Two insulated rectifier devices at the 12 V end of a server supply lose 2 W each. They need a common heat sink, one device on either side, in the air that enters the case there at 35 °C.

Datum: the board's surface and the midpoint between two solder holes, 13 mm apart along the airflow. The holes take bought pins with 1.58 mm knurls and collars 1.5 mm high. Each device is 10.2 mm wide and 19.3 mm high. Its M3 × 6 screw sits 16 mm above the board and passes a tab 2.7 mm thick. The board's holes for the devices will follow your mounting faces.

Along the flow, a transformer stands 9.5 mm downstream and the case's grille 16 mm upstream. Leads pass 9.4 mm to one side; the other side has 18 mm. The case floor is 31 mm from the board. We build 60,000 a year.

Four watts need little surface, so the space between transformer and leads decides the size: 17 × 17 mm, 29.4 mm high. It is a short length of aluminium extrusion, 6063-T6, with its fins along the flow.

A 4 mm spine stands between the devices. Three fins, 1 mm thick with 2.4 mm gaps, cross it like the bar of a T. The lowest begins 21.6 mm above the board, over the 19.3 mm devices, so both faces stay free for screwing.

Each screw enters the spine by 6 − 2.7 = 3.3 mm. Two screws facing each other in 4 mm would collide, so their tapped holes are set 2.5 mm to either side of the middle, and the devices with them. That leaves 2 mm of metal between the holes.

Two 1.5 mm bores in the underside take the pins' knurls, and the collars hold the sink 1.5 mm off the board.

The model, in OpenSCAD:

```openscad
// Secondary sink.

$fn = 96;

M3 = 3;
SPINE = 4;
SINK_HEIGHT = 29.4;
FIN = 1;
FIN_PITCH = 3.4;
FINS = 3;
SINK_PIN = 1.5;
SINK_PIN_DEPTH = 4;
SINK_LIFT = 1.5;
DEVICE_Z = 16;
SECONDARY_SIZE = [17, 17];
SECONDARY_PINS = 13;
STAGGER = 2.5;
FILLET = 0.4;

length = SECONDARY_SIZE[0];
width = SECONDARY_SIZE[1];

eps = 0.01;

module profile() {
    translate([-SPINE / 2, SINK_LIFT])
        square([SPINE, SINK_HEIGHT - SINK_LIFT]);

    // Fins on both sides above the devices
    for (n = [0 : FINS - 1])
        translate([-width / 2, SINK_HEIGHT - n * FIN_PITCH - FIN])
            square([width, FIN]);
}

module sink() {
    rotate([90, 0, 90])
        linear_extrude(height = length, center = true)
            // Outer corners, then inner ones
            offset(r = FILLET) offset(delta = -FILLET)
                offset(r = -FILLET) offset(delta = FILLET)
                    profile();
}

module screws() {
    for (x = [-STAGGER, STAGGER])
        translate([x, 0, DEVICE_Z])
            rotate([90, 0, 0])
                cylinder(h = SPINE + 2 * eps, d = M3, center = true);
}

module pins() {
    for (s = [-1, 1])
        translate([s * SECONDARY_PINS / 2, 0, SINK_LIFT - eps])
            cylinder(h = SINK_PIN_DEPTH + 0.5 + eps, d = SINK_PIN);
}

difference() {
    sink();
    screws();
    pins();
}
```
